This is the body-side half of a toy robot's left upper arm; it also forms the shoulder joint. Datum: x outward from the robot's middle, z up from the shoulder axis.

- The torso closes round the joint in two halves. Its bore is 14.7 mm across, in a wall at x 32.2 to 33.7; an inner seat at x 28.7 to 30.2, with the same bore through it, faces that wall.
- An O-ring, 13 x 1 mm, must rub in the bore at x 32.9 and hold the arm at any angle, all round.
- The outer half meets this one on a plane at x 43.2 on the axis, moving out 0.36 mm for each mm down.
- The outer half has two 4.4 mm bosses along x, reaching 0.7 mm past x 43.2 at z 0 and past x 46.55 at z -17. They take 2.3 mm self-tapping screws from the body side.
- The forearm's eye, 10 mm across, turns about z -17 between x 46.7 and 54.3. Its neck is 9.6 mm wide and swings 0 to 72° forward.
- A child may pull the hand sideways with 70 N, 57 mm below the axis.
- 100,000 a year.

The shoulder joint sets the shape: a stub, 14.5 mm across, on a hollow shell. Its flange, 17.4 mm across and 1.6 mm thick, is trapped between the torso's seat and wall with 0.2 mm of play at each side. A groove with a 13 mm floor leaves the ring 0.85 mm of height in the bore, so the 1 mm cord is squeezed by 0.15 mm.

The stub is hollow, 10.4 mm across, so a driver reaches the shoulder screw through it. That costs strength. At the groove, 70 N x 57 mm over 125 mm³ gives 32 MPa, about the yield of polypropylene, so this section has to be tested.

I mould it in polypropylene with 1.5 mm walls; slides form the stub's flange and groove. Both screws sit in wells whose ends take the outer half's bosses 0.7 mm deep, which locates the halves. A fan-shaped slot gives the forearm's eye 0.15 mm of play, and its two flanks stop the elbow.

CAD program (CadQuery, mm):

```python
"""Left upper arm inner."""

import math
import cadquery as cq


class Form:
    """A sculpted body. Rows: place along it, from and to across it, from and to along the pull."""

    def __init__(self, rows, full, start=None, end=None):
        self.rows = rows
        self.full = full  # of the half's section: 2 is an ellipse, 5 nearly square
        self.start = start  # an end's rounding: its length, and how much it takes off the width and off the height
        self.end = end


WALL, DRAFT, RIB_DRAFT, PLAY = 1.5, 1.5, 0.6, 0.1
STUB_RING = 13
CORD = 1
SQUEEZE = 0.15
STUB_R = STUB_RING / 2 + CORD - SQUEEZE - PLAY
CLEAR_D = 2.5
BOSS_D = 4.4
WELL_D = 4.9
TUBE_D = 7.2
SPIGOT, SEAT = 0.7, 1.3  # a boss enters its well's end so far; the floor under a screw's head
UPPER_ARM = 17
ARM_X = 50.5
ELBOW_RANGE = (0, 72)
ARM_PARTING, ARM_SLANT, ARM_FACE_X = 43.2, -0.36, 35  # the slant of the parting is in mm a mm
SHOULDER = Form(((-9, -10.6, 10.6, 37.4, 57.6), (-5.5, -12.4, 12.4, 34.4, 57.4), (0, -13.2, 13.2, 33.8, 55.8), (6, -12.4, 12.4, 33.6, 52.6), (12.4, -10.6, 10.6, 33.6, 48.4)),
                4.5, start=(0.8, 0.7, 0.7), end=(6.5, 8, 3.5))
FIN = Form(((5, -9.6, 9.6, 33, 43.6), (11, -7.8, 7.8, 33, 42.2), (15.8, -5.8, 5.8, 33, 39.6)), 5, end=(0.6, 0.6, 0.4))
ELBOW_R = 7
ELBOW_FACE_X = 42.6
STUB_END_X, STUB_FLANGE_R, STUB_FLANGE_X, STUB_RING_X = 28.4, 8.7, (30.4, 32), 32.9
LUG_R, LUG_T, LUG_NECK, LUG_PLAY = 5, 3.8, 4.8, 0.15  # the forearm's eye in the elbow
SHOULDER_JOINT, ELBOW_JOINT = (ARM_PARTING, 0, 0), (ARM_X - LUG_T - LUG_PLAY, 0, -UPPER_ARM)


def slope(degrees):
    return math.tan(math.radians(degrees))


def between(rows, t):
    """A row at t, on curves that pass through the given rows and never overshoot them."""
    k = min(max(sum(r[0] <= t for r in rows) - 1, 0), len(rows) - 2)
    rate = lambda j, i: (rows[j + 1][i] - rows[j][i]) / (rows[j + 1][0] - rows[j][0])
    h = rows[k + 1][0] - rows[k][0]
    s, out = (t - rows[k][0]) / h, []
    for i in range(1, 5):
        near = [rate(min(max(j, 0), len(rows) - 2), i) for j in (k - 1, k, k + 1)]
        p, q = (2 * a * b / (a + b) if a * b > 0 else 0 for a, b in zip(near, near[1:]))
        out.append((1 + 2 * s) * (1 - s) ** 2 * rows[k][i] + s * (1 - s) ** 2 * h * p + s * s * (3 - 2 * s) * rows[k + 1][i] + s * s * (s - 1) * h * q)
    return out


def stations(form, wall):
    """Evenly spaced sections, a wall further in: place, reach to either side, reach against and along the pull."""
    first, last = form.rows[0][0], form.rows[-1][0]
    spread = lambda a, b: [a + (b - a) * (1 - math.cos(math.pi * k / 240)) / 2 for k in range(241)]
    table = []
    for t in spread(first, last):
        u0, u1, w0, w1 = between(form.rows, t)
        row = [-u0, u1, -w0, w1]
        for rounding, gone in ((form.start, t - first), (form.end, last - t)):
            if rounding and gone < rounding[0]:
                loss = (1 - math.sqrt(1 - (0.97 * (1 - gone / rounding[0])) ** 2)) / 0.757
                row = [v - loss * r for v, r in zip(row, (rounding[1], rounding[1], rounding[2], rounding[2]))]
        table.append((t, *row))
    if wall:  # the path of a ball that rolls along the outline
        rolled = lambda t, i: min(r[i] - math.sqrt(wall ** 2 - (r[0] - t) ** 2) for r in table if abs(r[0] - t) < wall)
        table = [(t, *[rolled(t, i) for i in (1, 2, 3, 4)]) for t in spread(first + wall, last - wall)]
        table = [r for r in table if r[1] + r[2] > 1.5 and r[3] + ARM_PARTING + ARM_SLANT * r[0] > 0.3]
    run = [0]
    for a, b in zip(table, table[1:]):
        run.append(run[-1] + math.hypot(b[0] - a[0], max(abs(q - p) for p, q in zip(a[1:], b[1:]))))
    count, out = min(max(round(run[-1] / 1.5), 12), 36), []
    for k in range(count + 1):
        goal = run[-1] * k / count
        j = min(sum(r <= goal for r in run), len(run) - 1)
        f = (goal - run[j - 1]) / (run[j] - run[j - 1])
        out.append([p + f * (q - p) for p, q in zip(table[j - 1], table[j])])
    return out


def past(wall):
    """The room inside a half shell reaches a little past the parting."""
    return 0.5 if wall > 0.5 else 0


def half(form, wall=0.0):
    """The solid inner half of a form, with draft; with a wall, what lies so far inside it."""
    rows, arches = stations(form, wall), []
    handle = (8 * 2 ** (-1 / form.full) - 4) / 3
    for t, left, right, top, _ in rows:
        base = ARM_PARTING + ARM_SLANT * t + past(wall)
        high, middle = top + base, (right - left) / 2
        reach, lean = (right + left) / 2, min(slope(DRAFT) * high, (right + left) / 6)
        tilt = slope(DRAFT) * (1 - 2 * (t - rows[0][0]) / (rows[-1][0] - rows[0][0]))
        points = [cq.Vector(base - h, middle + u, t + tilt * h) for u, h in ((reach, 0), (0, high), (-reach, 0))]
        ways = ((-lean * handle, high * handle), ((lean - reach) * handle, 0), (-lean * handle, -high * handle))
        tangents = [cq.Vector(-h, u, tilt * h) * 3 for u, h in ways]
        arch = cq.Edge.makeSpline(points, tangents=tangents, parameters=[0, 1, 2], scale=False)
        arches.append(cq.Wire.assembleEdges([arch]))
    skin = next(f for f in cq.Solid.makeLoft(arches).Faces() if f.geomType() == "BSPLINE")

    def depth(edge):
        mid = edge.positionAt(0.5)
        return ARM_SLANT * mid.z - mid.x

    rims = sorted(skin.Edges(), key=depth)  # the two along the parting come first
    chords = [cq.Edge.makeLine(e.startPoint(), e.endPoint()) for e in rims[2:]]
    loops = [[*rims[:2], *chords], [rims[2], chords[0]], [rims[3], chords[1]]]
    caps = [cq.Face.makeFromWires(cq.Wire.assembleEdges(loop)) for loop in loops]
    solid = cq.Solid.makeSolid(cq.Shell.makeShell([skin, *caps]))
    return cq.Workplane(obj=solid.fix())


def turned(at, way, *profile):
    """A solid of revolution from its (radius, distance) pairs along x (way 1) or against it (way -1)."""
    points = [(way * s, r) for r, s in ((0, profile[0][1]), *profile, (0, profile[-1][1]))]
    return cq.Workplane("XY", origin=at).polyline(points).close().revolve(360, (0, 0, 0), (1, 0, 0))


def peg(at, way, d, start, end, draft=RIB_DRAFT):
    """A round post or hole that is d across at its end and widens toward its start."""
    return turned(at, way, (d / 2 + abs(end - start) * slope(draft), start), (d / 2, end))


def tube(at, length=30):
    return peg(at, -1, TUBE_D, length, 0)


def well(at, length=30):
    socket, seat = BOSS_D / 2 + 0.05, SPIGOT + SEAT
    return turned(at, -1, (socket + 0.2, -0.05), (socket, 0.2), (socket, SPIGOT), (CLEAR_D / 2, SPIGOT), (CLEAR_D / 2, seat), (WELL_D / 2, seat), (WELL_D / 2 + length * slope(RIB_DRAFT), length))


def ring_groove(r, ring, at):
    """The part of a stub's profile that holds an O-ring."""
    return (r, at - 0.7 * CORD), (ring / 2, at - 0.64 * CORD), (ring / 2, at + 0.64 * CORD), (r, at + 0.7 * CORD)


def across_seam(wall=0.0):
    """All that lies past the upper arm's slanting seam."""
    seam = cq.Plane(origin=(ARM_PARTING + past(wall), 0, 0), xDir=(0, 1, 0), normal=(1, 0, -ARM_SLANT))
    return cq.Workplane(seam).box(600, 600, 300, centered=(True, True, False))


def barrel_outline(x, inset):
    """The elbow's outline with rounded corners, drawn so much further in."""
    reach, low, high = ELBOW_R - inset, -UPPER_ARM - ELBOW_R + inset, -5.6 - inset
    big, small = ELBOW_R - 0.2 - inset, max(1.5 - inset, 0.2)
    return (
        cq.Workplane("YZ", origin=(x, 0, 0))
        .moveTo(big - reach, low)
        .lineTo(reach - big, low)
        .tangentArcPoint((big, big))
        .lineTo(reach, high - small)
        .tangentArcPoint((-small, small))
        .lineTo(small - reach, high)
        .tangentArcPoint((-small, -small))
        .lineTo(-reach, low + big)
        .tangentArcPoint((big, -big))
        .close()
        .val()
    )


def elbow_barrel(wall=0.0):
    start, face, inset = ARM_X + 6, ELBOW_FACE_X + wall, wall - 0.1
    outlines = [barrel_outline(start, inset), barrel_outline(face, inset + (start - face) * slope(1))]
    barrel = cq.Workplane(obj=cq.Solid.makeLoft(outlines, True))
    if wall < 1.2:
        barrel = barrel.faces("<X").edges().fillet(1.2 - wall)
    return barrel.cut(across_seam(wall))


def upper_arm_form(wall=0.0):
    form = half(SHOULDER, wall)
    if not wall:
        form = form.union(half(FIN))
    face = ARM_FACE_X + wall
    form = form.cut(turned((0, 0, 0), 1, (30, 25), (30, face + 0.5), (STUB_R, face), (1, face)))
    return form.union(elbow_barrel(wall))


def elbow_slot():
    """The fan in which the forearm's lug swings; its two ends are the elbow's stops."""
    ends = []
    for angle, way in zip(ELBOW_RANGE, (1, -1)):
        sin, cos = math.sin(math.radians(angle)), math.cos(math.radians(angle))
        ends.append([(-sin * s + cos * way * LUG_NECK, -cos * s - sin * way * LUG_NECK) for s in (0, 9.5)])
    corners = [ends[0][0], ends[0][1], (-7, -9.6), ends[1][1], ends[1][0]]
    width = 2 * (LUG_T + LUG_PLAY)
    fan = cq.Workplane("YZ", origin=ELBOW_JOINT).polyline(corners).close().extrude(width)
    return fan.union(cq.Workplane("YZ", origin=ELBOW_JOINT).circle(LUG_R + 0.25).extrude(width))


def shoulder_stub():
    a, b = STUB_FLANGE_X
    return turned((0, 0, 0), 1, (STUB_R - 0.5, STUB_END_X), (STUB_R, STUB_END_X + 0.4), (STUB_R, a), (STUB_FLANGE_R, a + 0.15), (STUB_FLANGE_R, b - 0.15), (STUB_R, b),
                  *ring_groove(STUB_R, STUB_RING, STUB_RING_X), (STUB_R, ARM_FACE_X - 0.05), (STUB_FLANGE_R + 0.05, ARM_FACE_X), (STUB_FLANGE_R + 0.15, ARM_FACE_X + 4.4))


def make_left_upper_arm_inner():
    depth = ELBOW_JOINT[0] - ELBOW_FACE_X
    cheek = turned(ELBOW_JOINT, -1, (5.3, 3), (5.1, depth + 0.9), (4.5, depth + 1.4))
    room = upper_arm_form(WALL).cut(tube(SHOULDER_JOINT))
    return (
        upper_arm_form()
        .union(shoulder_stub())
        .union(cheek)
        .cut(room)
        .cut(elbow_slot())
        .union(tube(ELBOW_JOINT, 4))
        .cut(peg((0, 0, 0), 1, STUB_RING - 2.6, STUB_END_X - 1, ARM_FACE_X, 1))
        .cut(well(SHOULDER_JOINT))
        .cut(well(ELBOW_JOINT))
    )


result = make_left_upper_arm_inner()
```
